Upright copper bars lead to a transformer. An insulating brace runs across them and keeps them apart, and at each crossing a cap holds the bar to the brace.

Requirements, from the bar's centre line on the brace's face:

- Bar 25 mm wide and 5 mm thick, epoxy-coated, lying flat on the brace.
- The brace is 20 mm wide and has M5 threads 22 mm either side.
- The bar is live at up to 265 V to earth and carries 285 A. The cap may not heat up in its field or lead current to its screws.
- It must hold the bar without rattle at 100 Hz, and against about 100 N in a short circuit.
- It sits above a hot transformer yoke.

The yearly need is 1800.

Next to a live bar over a hot core, glass-epoxy laminate is the plain choice: it insulates, stays stiff when warm and has no eddy currents.

I saw the cap from a strip 20 mm wide and 15 mm thick, 60 mm long, then mill one groove and drill two holes of 5.5 mm. No tool is needed beyond a saw, a cutter and a drill.

The groove is 26 mm wide, so the bar has 0.5 mm on each side. It is 4.5 mm deep for a bar of 5 mm, which keeps the cap 0.5 mm clear of the brace. The screws therefore press on the copper, and the bar can't rattle. Above the groove 10.5 mm of laminate remains, and 6.25 mm stands between the groove and each screw hole.

CAD program (FreeCAD, mm):

```python
"""Brace cap. Stands clear of the brace, z = 0, so that its screws squeeze the bar."""

import FreeCAD as App
import Part
from FreeCAD import Vector

CLAMP_GAP = 0.5
BAR_W = 25
BAR_T = 5
CLEAT_W = 20
CAP_H = 15
CAP_SLOT = BAR_W + 1
BRACE_CAP_L = 60
BRACE_SCREWS = 44
CLEAR = {3: 3.4, 4: 4.5, 5: 5.5, 6: 6.6, 8: 9, 10: 11, 12: 13.5}

cap = Part.makeBox(BRACE_CAP_L, CLEAT_W, CAP_H, Vector(-BRACE_CAP_L / 2, -CLEAT_W / 2, CLAMP_GAP))
slot = Part.makeBox(CAP_SLOT, CLEAT_W, BAR_T, Vector(-CAP_SLOT / 2, -CLEAT_W / 2, 0))
holes = [
    Part.makeCylinder(CLEAR[5] / 2, CLAMP_GAP + CAP_H + 1, Vector(x, 0, 0))
    for x in (-BRACE_SCREWS / 2, BRACE_SCREWS / 2)
]

result = cap.cut([slot] + holes).removeSplitter()
Part.show(result)
```
